Job: the lower jaw in which a guide arm swings sideways. The datum is the arm's hinge axis (x) and the machine's middle plane (y).

It is welded under a square cross tube that spans x 135 to 215. The fork cheeks beside the tube reach to x = 228. On one arm they leave y 210 to 355 free between them, on the other 235 to 380; one design must serve both.

A king pin at (440, 270) and a stop pin at (440, 360) come down from an upper jaw, 80 above. They are 30 in diameter, step down here to 24 for a length of 7, the last 0.5 of it chamfered, then to a thread relief of 16.25 for 5, and take M20 nuts below. A spring seat, x 235 to 260 and y 395 to 445, is welded on top.

The spring pushes with 5.5 kN, shared by both jaws. When the machine is lifted, the hanging arm puts 19 kN on the king pin's hole, toward the hinge. Four a year.

The jaw is a flat plate of 12 mm S355, cut by laser, so both pins get their places from one cut.

The root is 115 wide, from y 237 to 352, so it fits between the cheeks of either fork. It starts at x = 155 and laps the tube by 60 for the welds. The plate only widens at x = 232, once it is past the cheeks, and reaches y = 450 to carry the spring seat.

The pin holes are 24.3, smaller than the 30 shank. Each pin's shoulder therefore lands on the plate, and its nut clamps the plate against that shoulder instead of squeezing the jaws together. Only 6.5 of the pin's 24 diameter bears in the hole, above the thread relief, so the hanging arm's 19 kN gives 19,000/(24 x 6.5) = 122 MPa there, about a third of the steel's yield of 355. About 20 mm of metal or more surrounds each hole. Corners are rounded at 8.

CAD program (OpenSCAD, mm):

```openscad
// Lower swing plate.

$fn = 96;

RIGHT_THROUGH = 700;
HINGE_SPIGOT_D = 24;
KING_X = 440;
KING_Y = 270;
SWING_T = 12;
SWING_STOP_R = 90;
KING_PINS = [[KING_X, KING_Y], [KING_X, KING_Y + SWING_STOP_R]];
SWING_PLATE = [[155, 237], [480, 237], [480, 392], [392, 392], [392, 450], [232, 450], [232, 352], [155, 352]];

// A polygon with rounded corners.
module outline(points, radius) {
    offset(r = radius) offset(delta = -radius)
        offset(r = -radius) offset(delta = radius)
            polygon(points);
}

// Through holes along z.
module drilled(d, spots) {
    for (p = spots)
        translate(p)
            cylinder(d = d, h = RIGHT_THROUGH, center = true);
}

// A flat plate about z = 0, with holes.
module plate(t, d, spots) {
    difference() {
        linear_extrude(height = t, center = true)
            children();
        drilled(d, spots);
    }
}

plate(SWING_T, HINGE_SPIGOT_D + 0.3, KING_PINS)
    outline(SWING_PLATE, 8);
```
